- Mounts a servo motor on a robot's wrist and carries the shaft's front bearing and seal.
- Datum: mounting face, x = 0, rearward positive.
- Wrist: bore 95 H7, 16 mm deep, then a 65 mm opening; O-ring 90 x 3; four M8 screws on a 145 mm circle, on the diagonals.
- Bearing 30 x 62 x 16, from x = -2 to 14. A keeper plate, 86 mm across, springs down on it by 0.3 mm, with four M4 x 10 screws on a 74 mm circle, on the diagonals.
- Shaft seal 28 x 52 x 7, from x = -15 to -8. A circlip 39 mm across goes in through its seat.
- Motor body: face at x = 16, bore 113 H7, O-ring of 2 mm cord, four M6 screws at (-36.5, 58) and quarter turns. Their heads and 1.6 mm washers stay below the mounting face.
- 2,440 N radially at the bearing; 30 N m; 120 °C; gear oil in front.
- 3,000 a year.

Bearing seat, pilot and plate join in sections well over 10 mm thick, so the blank is gravity die-cast in A356, with 1 mm of stock on the turned faces.

- **Bearing:** the seat is bored to 61.985 mm and its rim stops at x = 13.7, so the ring stands 0.3 mm proud for the keeper. The clamp matters because the seat outgrows the ring by about 62 × 100 × 11e-6 = 0.07 mm at 120 °C.
- **Coring:** eight pockets from behind leave a 4 mm wall round the bearing, with ribs between them and bosses for the M4 threads.
- **Screw heads:** an M6 head and washer take 7.6 mm, so their pockets are 10 mm deep and leave a 6 mm floor.
- **Seals:** the pilot's groove has a 90 mm floor, which squeezes the 3 mm cord into 2.5 mm. The rear spigot's groove squeezes 2 mm into 1.6.
- **Circlip:** the web behind the seal is open to 44 mm, so the clip passes.

CAD program (CadQuery, mm):

```python
"""Front flange.

Drawn about z, which is the brief's x: z = 0 is the mounting face, and z and the stations X_... run rearward.
Across the axis y is up and x points right, seen from behind.
"""

import math
import cadquery as cq

SIDE = 130  # flange and body across flats
HALF = SIDE / 2
WAIST_R = 63  # the relieved corners, where a key reaches the mounting screws
LONG_END, SHORT_END = 42, 37.5  # each flat runs further on the side of its tie screw
TIE_AT = (-36.5, 58)  # the first of the four M6 tie screws into the motor body
STOCK = 1
DRAFT_IN = 2
THREADS = {4: (0.7, 3.3, 4.5), 5: (0.8, 4.2, 5.5), 6: (1, 5, 6.6), 8: (1.25, 6.8, 9)}
M4_DEPTH = 10.5
PLATE_T, PLATE_D, PLATE_R = 14, 165, 12  # the corners are cut to a circle, and blended
MOUNT_PCD, MOUNT_D = 145, 9  # for the robot's four M8 x 25
PILOT_D, PILOT_L = 95, 15  # h7, into the wrist housing
PILOT_GROOVE_D, PILOT_GROOVE_W, PILOT_GROOVE_AT = 90, 4, -9.7  # for an O-ring 90 x 3
RECESS_D, RECESS_FLOOR = 76, -11
NOSE_D, NOSE_L = 58, 19  # hub round the shaft seal
TIE_POCKET_W, TIE_POCKET_DEPTH = 14, 10
SEAL = (28, 52, 7)  # DIN 3760
X_SEAL = -8  # its shoulder
FRONT_BEARING = (30, 62, 16)  # 6206
X_FRONT_BEARING = -2
X_KEEPER = X_FRONT_BEARING + FRONT_BEARING[2]
KEEPER_D = 86
KEEPER_BORE = 55
KEEPER_PCD = 74
NIP = 0.3  # the bearing stands this proud of its seat (0.14 at the least), and the keeper springs down on it with 4 kN or more
FRONT_BORE_FIT = 0.015  # M6: the flange is warmed to take the outer ring
SPIGOT_L, SPIGOT_PLAY, SPIGOT_BORE = 7, 0.06, 105
JOINT_GROOVE_W = 2.7
JOINT_GROOVE_DEPTH = 1.6
JOINT_GROOVE_AT = 2.3
X_HOUSING = 16
FRONT_BORE = 113


def polar(r, angle):
    return r * math.cos(math.radians(angle)), r * math.sin(math.radians(angle))


def four(point):
    """A point and its three copies, a quarter turn apart."""
    x, y = point
    return [(x, y), (-y, x), (-x, -y), (y, -x)]


def rise(length, angle):
    return length * math.tan(math.radians(angle))


MOUNT_HOLES = four(polar(MOUNT_PCD / 2, 45))
KEEPER_HOLES = four(polar(KEEPER_PCD / 2, 45))


def turned(outline):
    """Solid of revolution about z, from (diameter, z) or (diameter, z, corner radius)."""
    points = [(p[0] / 2, p[1]) for p in outline]
    half = cq.Sketch().polygon([*points, points[0]])
    for d, z, r in (p for p in outline if len(p) == 3):
        half.vertices(cq.NearestToPointSelector((d / 2, z, 0))).fillet(r).reset()
    return cq.Workplane("XZ").placeSketch(half).revolve(360, (0, 0, 0), (0, 1, 0))


def ring(outside, bore, z0, z1):
    return turned([(bore, z0), (outside, z0), (outside, z1), (bore, z1)])


def drafted(sketch, z, height, angle):
    """A boss or a die's core: the sketch at z, narrowing over the height."""
    return cq.Workplane("XY", origin=(0, 0, z)).placeSketch(sketch).extrude(height, taper=angle)


def drill_depth(size, depth):
    return depth + 2 * THREADS[size][0]


def tapped(size, depth, z):
    """Blind tapped hole on the axis, down from z: thread, run-out and drill point."""
    core, floor = THREADS[size][1], drill_depth(size, depth)
    return turned([(d, z - s) for d, s in [(0, 0), (size, 0), (size, depth), (core, depth), (core, floor), (0, floor + rise(core / 2, 20))]])


def body_outline(inset=0.0):
    """The pinwheel section: four flats round the waist."""
    top, long, short, waist = HALF - inset, LONG_END - inset, SHORT_END - inset, WAIST_R - inset
    roots = [(short, math.sqrt(waist**2 - short**2), 10), (-long, math.sqrt(waist**2 - long**2), 5)]
    outline = cq.Sketch().circle(waist)
    for lug in zip(*map(four, [(short, 0), (short, top), (-long, top), (-long, 0)])):
        outline.polygon([*lug, lug[0]])
    outline.clean()
    for x, y, r in [(short, top, 3), (-long, top, 2.5), *roots]:
        for p in four((x, y)):
            outline.vertices(cq.NearestToPointSelector((*p, 0))).fillet(r).reset()
    return outline


def spigot(bore, face, way):
    """Outline of a spigot for that bore, from its end to its root at the joint face."""
    d, end = bore - SPIGOT_PLAY, face + way * SPIGOT_L
    return [(d - 1, end), (d, end - way * 0.5), (d, face)]


def joint_groove(bore, face, way):
    """Floor diameter and walls of a spigot's O-ring groove."""
    return (bore - 2 * JOINT_GROOVE_DEPTH, *sorted(face + way * s for s in (JOINT_GROOVE_AT, JOINT_GROOVE_AT + JOINT_GROOVE_W)))


FLANGE_PILOT = [(PILOT_D - 1.2, -PILOT_L), (PILOT_D, -PILOT_L + 1.2), (PILOT_D, 0)]
FLANGE_SEAL_SEAT = [(SEAL[1] + 1, -NOSE_L), (SEAL[1], -NOSE_L + 1.4), (SEAL[1], X_SEAL), (SEAL[1] - 8, X_SEAL)]
FLANGE_BORE = FRONT_BEARING[1] - FRONT_BORE_FIT
FLANGE_BEARING_SEAT = [(KEEPER_D + 4, X_KEEPER + 2), (KEEPER_D + 4, X_KEEPER - NIP), (FLANGE_BORE + 1, X_KEEPER - NIP), (FLANGE_BORE, X_KEEPER - NIP - 0.8),
                       (FLANGE_BORE, X_FRONT_BEARING), (KEEPER_BORE, X_FRONT_BEARING), (KEEPER_BORE, X_SEAL + 3), (SEAL[1] - 8, X_SEAL + 3), (SEAL[1] - 8, X_SEAL - 1)]
FLANGE_SPIGOT = spigot(FRONT_BORE, X_HOUSING, 1)
FLANGE_GROOVE = joint_groove(FRONT_BORE, X_HOUSING, 1)
PILOT_GROOVE = (PILOT_GROOVE_D, PILOT_GROOVE_AT, PILOT_GROOVE_AT + PILOT_GROOVE_W)


def flange_pockets(inner, outer):
    """Cored pockets between four ribs and the four bosses of the keeper."""
    pockets = cq.Sketch().circle(outer).circle(inner, mode="s")
    for width, angle in [(3, 0), (3, 90), (9, 45), (9, 135)]:
        pockets.rect(SIDE, width, angle, mode="s")
    return pockets.vertices().fillet(2.4).reset()


def flange_casting():
    """As it leaves the die, which parts at the back of the plate."""
    s, end, web = STOCK, X_HOUSING + SPIGOT_L + STOCK, X_KEEPER - NIP + STOCK
    plate = cq.Sketch().rect(SIDE, SIDE).circle(PLATE_D / 2, mode="i").vertices().fillet(PLATE_R).reset()
    casting = drafted(plate, PLATE_T, -PLATE_T - s, 1.2)
    casting = casting.union(drafted(body_outline(0.05), PLATE_T, X_HOUSING + s - PLATE_T, 3))
    # pilot, recess and nose; spigot
    casting = casting.union(turned([(0, 0), (PILOT_D + 2 * s + 0.8, 0), (PILOT_D + 2 * s, -PILOT_L), (RECESS_D, -PILOT_L, 0.5), (RECESS_D - 0.8, RECESS_FLOOR, 1),
                                    (NOSE_D + 1, RECESS_FLOOR, 1), (NOSE_D, -NOSE_L, 0.5), (0, -NOSE_L)]))
    casting = casting.union(turned([(0, PLATE_T), (FRONT_BORE + 2 * s + 0.6, PLATE_T), (FRONT_BORE + 2 * s, end), (0, end)]))
    # the stepped core for seal and bearing
    casting = casting.cut(turned([(0, -NOSE_L), (SEAL[1] - 2 * s, -NOSE_L), (SEAL[1] - 2 * s - 1, X_SEAL - s, 0.8), (SEAL[1] - 10.6, X_SEAL - s), (SEAL[1] - 10.2, X_SEAL + 3 + s),
                                  (KEEPER_BORE - 2 * s - 0.4, X_SEAL + 3 + s, 0.8), (KEEPER_BORE - 2 * s, X_FRONT_BEARING + s), (FRONT_BEARING[1] - 2 * s - 1.2, X_FRONT_BEARING + s, 0.8),
                                  (FRONT_BEARING[1] - 2 * s, web), (SPIGOT_BORE - 1, web, 1), (SPIGOT_BORE, end), (0, end)]))
    casting = casting.cut(drafted(flange_pockets(35, 50.5), web, 4.5 - web, 3).faces("<Z").edges().fillet(1.2))
    # open pockets for the heads of the tie screws
    head = cq.Sketch().rect(TIE_POCKET_W + 0.6, 20).vertices().fillet(5.5).reset()
    pocket = drafted(head, -s, TIE_POCKET_DEPTH + s, DRAFT_IN).translate((TIE_AT[0] - 0.5, TIE_AT[1] + 3.5, 0))
    for angle in (0, 90, 180, 270):
        casting = casting.cut(pocket.rotate((0, 0, 0), (0, 0, 1), angle))
    mounts = cq.Workplane("XY", origin=(0, 0, -s)).pushPoints(MOUNT_HOLES).circle(MOUNT_D / 2 - s).extrude(PLATE_T + s, taper=DRAFT_IN)
    return casting.cut(mounts)


far, end = 2 * SIDE, X_HOUSING + SPIGOT_L
flange = (
    flange_casting()
    .cut(turned([*FLANGE_PILOT, (far, 0), (far, -PILOT_L)]))
    .cut(turned([(0, -NOSE_L), *FLANGE_SEAL_SEAT, (0, X_SEAL)]))
    .cut(turned([(0, X_KEEPER + 2), *FLANGE_BEARING_SEAT, (0, X_SEAL - 1)]))
    .cut(turned([(0, end + 2), (0, end), *FLANGE_SPIGOT, (far, X_HOUSING), (far, end + 2)]))
)
for groove in (PILOT_GROOVE, FLANGE_GROOVE):
    flange = flange.cut(ring(far, *groove))
flange = (
    flange.copyWorkplane(cq.Workplane("YX"))
    .pushPoints(MOUNT_HOLES)
    .cskHole(MOUNT_D, MOUNT_D + 0.8, 90)
    .copyWorkplane(cq.Workplane("XY", origin=(0, 0, end)))
    .pushPoints(four(TIE_AT))
    .hole(THREADS[6][2])
)
keeper_hole = tapped(4, M4_DEPTH, X_KEEPER - NIP)
for x, y in KEEPER_HOLES:
    flange = flange.cut(keeper_hole.translate((x, y, 0)))

result = flange
```
